- Body of a drone's eight-lens camera, tilting ±30° in a yoke.
- Datum: middle of the tilt axis; x right, y forward, z up.
- Yoke: inner faces at x ±62, back wall at y = -55. Left, a 3 mm pin, 14 mm long, has 4 mm in the yoke's bearing. Right, a mini servo inside, screwed at y = -10.5 and 25.5, with a 13 mm horn.
- Lens plate below (z = -41) and lid above (z = 38), screwed at x ±54.5, y ±31.5.
- Inside: eight 22 mm cube imagers on the lens plate, and an 8 W computer.
- Under the lid, a 78.5 x 54 x 5 mm drive slides out to the right by hand.
- Front: 30 mm fan at x = -5, z = 8. Back: 9 mm socket at x = 50, z = 21.
- Load: 0.5 kg at 2.3 g.
- 25 a year.

The case joins many pieces in six directions, which would take several set-ups to mill, and 25 a year won't pay for a mould. So I print it in PA12 powder, as a frame of 118 x 72 x 79 mm with 2 mm walls, open above and below.

Four 7 mm columns at each end take tapping screws for lid and lens plate. On the left, a boss reaches 8 mm inward and 3 mm outward from the wall's outer face, to meet the bearing's inner ring. Its hole is reamed to 2.97 mm, so the pin presses in straight. On the right, posts hold the servo behind a 14 mm opening for its horn. Two 4.5 mm holes in the left wall let a driver reach its screws.

The drive leaves through a slot at the top right. A pocket 22 mm wide below it gives room for a thumb. Five slots at the fan let air in, and eleven at the back, with twice the area, let it out.

The model, in CadQuery:

```python
"""Camera case."""

import cadquery as cq


def corners(x, y):
    return [(x, y), (-x, y), (-x, -y), (x, -y)]


SIDES = (1, -1)
CLEAR = {1.6: 1.8, 2: 2.4, 2.2: 2.5, 2.5: 2.9, 3: 3.4, 4: 4.5, 5: 5.5, 6: 6.6}
PILOT = {2.2: 1.7, 2.9: 2.3}  # tapping screws in nylon and PETG
PRINTED_PRESS = 0.03
YOKE_W = 146
YOKE_ARM_T = 11
CAMERA_SIZE = (118, 72, 79)
CAMERA_TOP = 38
CAMERA_WALL = 2
CAMERA_BOTTOM = CAMERA_TOP - CAMERA_SIZE[2]
CAMERA_SCREWS, CAMERA_COLUMN_D, CAMERA_COLUMN_L, CAMERA_SOCKET = corners(54.5, 31.5), 7, 10, (50, 21, 9)
MINI_TAB = 6
MINI_HOLES = (-10.5, 25.5)
MINI_HORN_D = 13
PIVOT_PIN = (3, 14)
PIN_BOSS_L = 8
DRIVE_SIZE = (78.5, 54, 5)
DRIVE_PLAY = 0.3
DRIVE_FLOOR = 2.5
FINGER_X, FINGER_W, FINGER_H = 45, 22, 15  # a finger above and a thumb below pinch the drive's end
DRIVE_Z = CAMERA_TOP - DRIVE_PLAY - DRIVE_SIZE[2]
COMPUTER_X = -5
FAN_HOLES = 24
FAN_Z = 8
FAN_SCREWS = [(COMPUTER_X + s * FAN_HOLES / 2, FAN_Z + s * FAN_HOLES / 2) for s in SIDES]
INLET_SLOTS, OUTLET_SLOTS, OUTLET_Z, OUTLET_H, VENT_W = [(-10, 16), (-5, 24), (0, 27), (5, 24), (10, 16)], range(-30, 31, 6), -4, 20, 3


def block(x0, x1, y0, y1, z0, z1):
    return cq.Workplane("XY", origin=(x0, y0, z0)).box(x1 - x0, y1 - y0, z1 - z0, centered=False)


YOKE_INNER = YOKE_W / 2 - YOKE_ARM_T
CAMERA_X, CAMERA_BACK = CAMERA_SIZE[0] / 2, -CAMERA_SIZE[1] / 2
CAMERA_INNER = CAMERA_X - CAMERA_WALL
INNER_Y = CAMERA_SIZE[1] / 2 - CAMERA_WALL
MINI_POINTS = [(y, 0) for y in MINI_HOLES]

top = cq.Workplane("XY", origin=(0, 0, CAMERA_TOP))
bottom = cq.Workplane("XY", origin=(0, 0, CAMERA_BOTTOM))
left = cq.Workplane("YZ", origin=(-CAMERA_X, 0, 0))
right = cq.Workplane("YZ", origin=(CAMERA_X, 0, 0))
front = cq.Workplane("XZ", origin=(0, -CAMERA_BACK, 0))
back = cq.Workplane("XZ", origin=(0, CAMERA_BACK, 0))

case = (
    bottom.rect(*CAMERA_SIZE[:2]).extrude(CAMERA_SIZE[2])
    .edges("|Z").fillet(2)
    .cut(block(-CAMERA_INNER, CAMERA_INNER, -INNER_Y, INNER_Y, CAMERA_BOTTOM, CAMERA_TOP))
    .union(top.pushPoints(CAMERA_SCREWS).circle(CAMERA_COLUMN_D / 2).extrude(-CAMERA_COLUMN_L))
    .union(bottom.pushPoints(CAMERA_SCREWS).circle(CAMERA_COLUMN_D / 2).extrude(CAMERA_COLUMN_L))
    .union(left.circle(10 / 2).extrude(PIN_BOSS_L))
    .union(left.circle(5 / 2).extrude(CAMERA_X - YOKE_INNER))
    .union(right.pushPoints(MINI_POINTS).circle(6 / 2).extrude(-(CAMERA_WALL + MINI_TAB)))
    .cut(block(CAMERA_INNER - 1, CAMERA_X, -DRIVE_SIZE[1] / 2 - DRIVE_PLAY, DRIVE_SIZE[1] / 2 + DRIVE_PLAY, DRIVE_Z - DRIVE_PLAY, CAMERA_TOP))
    .union(block(FINGER_X - CAMERA_WALL, CAMERA_X, -FINGER_W / 2 - CAMERA_WALL, FINGER_W / 2 + CAMERA_WALL, DRIVE_Z - FINGER_H - CAMERA_WALL, DRIVE_Z - DRIVE_FLOOR))
    .cut(block(FINGER_X, CAMERA_X, -FINGER_W / 2, FINGER_W / 2, DRIVE_Z - FINGER_H, CAMERA_TOP))
)

for x, height in INLET_SLOTS:
    case = case.cut(cq.Workplane("XY", origin=(COMPUTER_X + x, -CAMERA_BACK, FAN_Z)).box(VENT_W, 3 * CAMERA_WALL, height))
for x in OUTLET_SLOTS:
    case = case.cut(cq.Workplane("XY", origin=(x, CAMERA_BACK, OUTLET_Z)).box(VENT_W, 3 * CAMERA_WALL, OUTLET_H))

pin_hole = (
    cq.Workplane("YZ", origin=(-YOKE_INNER, 0, 0))
    .circle((PIVOT_PIN[0] - PRINTED_PRESS) / 2)
    .extrude(YOKE_INNER - CAMERA_X + PIN_BOSS_L)
)

result = (
    case
    .cut(front.pushPoints(FAN_SCREWS).circle(CLEAR[2.5] / 2).extrude(CAMERA_WALL))
    .cut(pin_hole)
    .cut(right.circle((MINI_HORN_D + 1) / 2).extrude(-CAMERA_WALL))
    .cut(right.pushPoints(MINI_POINTS).circle(PILOT[2.2] / 2).extrude(-(CAMERA_WALL + MINI_TAB)))
    .cut(left.pushPoints(MINI_POINTS).circle(4.5 / 2).extrude(CAMERA_WALL))  # way for the driver
    .cut(back.pushPoints([CAMERA_SOCKET[:2]]).circle((CAMERA_SOCKET[2] + 0.3) / 2).extrude(-CAMERA_WALL))
    .cut(top.pushPoints(CAMERA_SCREWS).circle(PILOT[2.2] / 2).extrude(-8))
    .cut(bottom.pushPoints(CAMERA_SCREWS).circle(PILOT[2.2] / 2).extrude(8))
)
```
